- 600 a year, two in each robot.
- It locates the lower rear edge of an ABS cover on the robot's steel base, and passes kicks into the steel.
- Datum: the cover's inner wall at the height of the base's floor. The wall leans outward as it rises: by 3.0 at 8 up, 5.4 at 16 and 7.3 at 24.
- The base has an upright steel wall, 3 thick, whose outer face is 10.5 in from the datum. It has a slot 29.5 wide and 10 high, centred 15 up. The face is flat from 3 up; below that it bends in under the floor. The cover's rear is bowed, so at the lug its wall is 2.8° out of parallel with the steel.
- The cover is pushed on level, towards the steel wall, and other fixings keep it there.
- Loads: a kick of 200 N inward; 50 N up or down when the cover is lifted by its edge.
- Wet mopping.

The cover arrives level, so a peg can enter the slot with no screw at all. I mould the lug in ABS, which bonds to the cover and doesn't rust.

Its back follows the leaning wall over 24 of height, and at 28 wide the glue has nearly 700 mm². The peg is 9 high in the 10 slot. It is 9 long, so it passes through the steel by about 5, and its last 4 taper to find the slot.

Round the peg a flat shoulder stands 9.5 from the cover, about 1 short of the steel at its middle. As the cover is 2.8° out of parallel, one end of the shoulder is only about 0.5 short and touches first. A kick closes that gap and then goes into the base: 200 N spread over the 28 × 11 of flat steel round the slot would be 0.6 MPa. But the end that touches first is hollow, and there only the top wall, 2 thick, meets the flat steel end-on. If a quarter of its width took the whole kick, 200 N on 7 × 2 would be 14 MPa, and ABS stands about 40. The peg itself only carries the cover up and down.

The section is the same across the whole width. It is cored from both sides to 2 mm walls and a 2 mm web, so the mould is two plain halves.

The part in FreeCAD (millimetres):

```python
"""Rear lug. Its peg enters a slot in the pan's rear wall, and its shoulder takes a kick."""

import math

import FreeCAD as App
import Part
from FreeCAD import Vector

SIDES = (1, -1)
WALL = 3  # formed covers
DRAFT, RIB = 1.2, 2  # mouldings
HALF_WIDTH = 226
SIDE_DRAFT = 1.5  # the halves leave their forms front and rear
END_REACH = 250
END_BOW = 8
CORNER = 55
SKIRT_PROUD = 3
SKIRT_TUCK = ((38, 10), (63, 2.5), (88, 0))  # front and rear only
LUG_W = 28
END_LUG_H = 24
REAR_LUG_REACH = 9.5
REAR_PEG = (9, 9, 2)
REAR_PEG_Z = 15
PAN_Z, PAN_T = 36, 3
PAN_TOP = PAN_Z + PAN_T


def tan(angle):
    return math.tan(math.radians(angle))


def half_plan(z, inset, reach):
    """The rear half of the plan: drafted sides, round corners and a bowed end."""
    reach -= inset
    half = HALF_WIDTH - inset
    radius = CORNER - min(inset, 25)
    slope = tan(SIDE_DRAFT)
    x = half - (reach - END_BOW) * slope
    bow_radius = (x**2 + END_BOW**2) / (2 * END_BOW)
    bow_y = reach - bow_radius

    # The corner's centre lies one radius inside both the side and the bow
    h = half - radius * math.hypot(1, slope)
    a = 1 + slope**2
    b = h * slope + bow_y
    c = h**2 + bow_y**2 - (bow_radius - radius) ** 2
    y = (b + math.sqrt(b**2 - a * c)) / a
    centre = Vector(h - slope * y, y, z)
    to_side = Vector(1, slope, 0).normalize()
    to_bow = (centre - Vector(0, bow_y, z)).normalize()
    to_middle = (to_side + to_bow).normalize()

    right = [Vector(half, 0, z)] + [centre + way * radius for way in (to_side, to_middle, to_bow)]
    left = [Vector(-p.x, p.y, p.z) for p in right]
    return Part.Wire([
        Part.makeLine(left[0], right[0]),
        Part.makeLine(right[0], right[1]),
        Part.Arc(right[1], right[2], right[3]).toShape(),
        Part.Arc(right[3], Vector(0, reach, z), left[3]).toShape(),
        Part.Arc(left[3], left[2], left[1]).toShape(),
        Part.makeLine(left[1], left[0]),
    ])


def skirt_form(wall=0):
    """The tucked part of the rear skirt."""
    rows = SKIRT_TUCK
    sections = []
    for z, inset in rows:
        slope = 2 * math.sqrt(inset * abs(rows[0][1] - rows[2][1])) / (rows[2][0] - rows[0][0])
        inset += wall * (math.hypot(1, slope) - 1)
        sections.append(half_plan(z, wall - SKIRT_PROUD, END_REACH - inset))
    return Part.makeLoft(sections, True)


def inset_corners(corners, distance):
    """Move the sides of an anticlockwise outline inwards, with sharp corners."""
    moved = []
    for i, (x, z) in enumerate(corners):
        x0, z0 = corners[i - 1]
        x1, z1 = corners[(i + 1) % len(corners)]
        n0 = Vector(z0 - z, 0, x - x0).normalize()
        n1 = Vector(z - z1, 0, x1 - x).normalize()
        shift = (n0 + n1) * (distance / (1 + n0.dot(n1)))
        moved.append((x + shift.x, z + shift.z))
    return moved


def drafted(corners, start, end, taper):
    """A block that narrows from y = start to y = end."""
    wires = []
    for y, outline in ((start, corners), (end, inset_corners(corners, abs(end - start) * tan(taper)))):
        points = [Vector(x, y, z) for x, z in outline]
        wires.append(Part.makePolygon(points + points[:1]))
    return Part.makeLoft(wires, True, True)


def fitting(corners, width, web):
    """A moulded block, drafted and cored from both sides down to a web."""
    block = drafted(corners, 0, -width / 2, DRAFT / 2)
    core = drafted(inset_corners(corners, RIB), -width / 2, -web / 2, DRAFT)
    side = block.cut(core)
    return side.fuse(side.mirror(Vector(0, 0, 0), Vector(0, 1, 0)))


def lug_back():
    """Corners that follow the skirt's tuck up from the pan's floor."""
    form = skirt_form(WALL)
    wall = []
    for k in range(4):
        z = PAN_TOP + END_LUG_H * k / 3
        ray = Part.makeLine(Vector(1, 1, z), Vector(1, 2 * END_REACH, z))
        wall.append((max(v.Y for v in ray.common(form).Vertexes), z))
    return [(y - wall[0][0], z - PAN_TOP) for y, z in wall]


long, high, lead = REAR_PEG
half = [(-REAR_LUG_REACH - x, z) for x, z in ((0, high / 2), (long - 2 * lead, high / 2), (long, high / 2 - lead))]
peg = [(x, REAR_PEG_Z + side * z) for side in SIDES for x, z in half[::side]]
corners = (*lug_back(), (-REAR_LUG_REACH, END_LUG_H), *peg, (-REAR_LUG_REACH, 0))

result = fitting(corners, LUG_W, RIB)
Part.show(result)
```
